When the door of a charging pedestal stands open in the wind, its stay pulls or pushes with about 1400 N on a screw that hangs from this part, inside the body and above the opening. Depths count from the rear face of the front frame and heights from the upper edge of its opening: the screw stands at a depth of 10 mm, seats 8 mm below that edge so that the stay passes under the frame, and has an M10 thread 16 mm long; the rear frame begins at 239.4 mm, and the lid is 38 mm up. Both frames are 2 mm steel sheet, the force acts about 12 mm below the screw's seat, with 1320 N of it sideways and 470 N front to back. The body is coated for outdoor use, and 150 are needed a year.

The frames are thin, and the force hangs below its support, so it tries to twist and tip whatever holds the screw. A short block on the front frame would bend that sheet. I therefore run a bar through to the rear frame, 239.4 mm long, and weld it to both.

It is flat steel, 20 × 40 mm, standing upright. From the screw's seat there are 46 mm up to the lid, so 40 mm fit. About 32 mm of that height lie against the front frame, which gives a long weld. The sideways 1320 N act 32 mm below the bar's middle and make 42 N·m of twist, or about 11 MPa in the full section. The 20 mm width leaves 5 mm of steel on each side of the M10 thread.

The thread is 24 mm deep, so the screw's 16 mm can't bottom. Sawing, one drilled hole and a tap are all the work. The bar is primed and powder coated with the body, with the thread plugged.

CAD program (CadQuery, mm):

```python
"""Charger stay bar.

The origin lies on its underside, at the screw's axis: 10 mm behind the front frame's rear face
and 8 mm below the opening's upper edge. y runs to the rear frame, z up.
"""

import cadquery as cq

DOOR_GAP = 3.3
FRAME_T = 2
SHOULDER_SCREW = {8: (6, 13, 5.5, 4), 12: (10, 18, 9, 6)}  # by the shoulder's diameter: thread, head, its height and key
pin = 12
bar_w = 20
tap = 24
STAY_BAR_H = 40
CHARGER_D = 350
CHARGER_DOOR_D = 50
CHARGER_SIDE_D = CHARGER_D - 2 * (CHARGER_DOOR_D + DOOR_GAP)

length = CHARGER_SIDE_D - 2 * FRAME_T

bar = (
    cq.Workplane("XY", origin=(0, -bar_w / 2, 0))
    .box(bar_w, length, STAY_BAR_H, centered=(True, False, False))
    .faces("<Z")
    .workplane(origin=(0, 0, 0))
    .hole(SHOULDER_SCREW[pin][0], tap)  # M10
)

result = bar
```
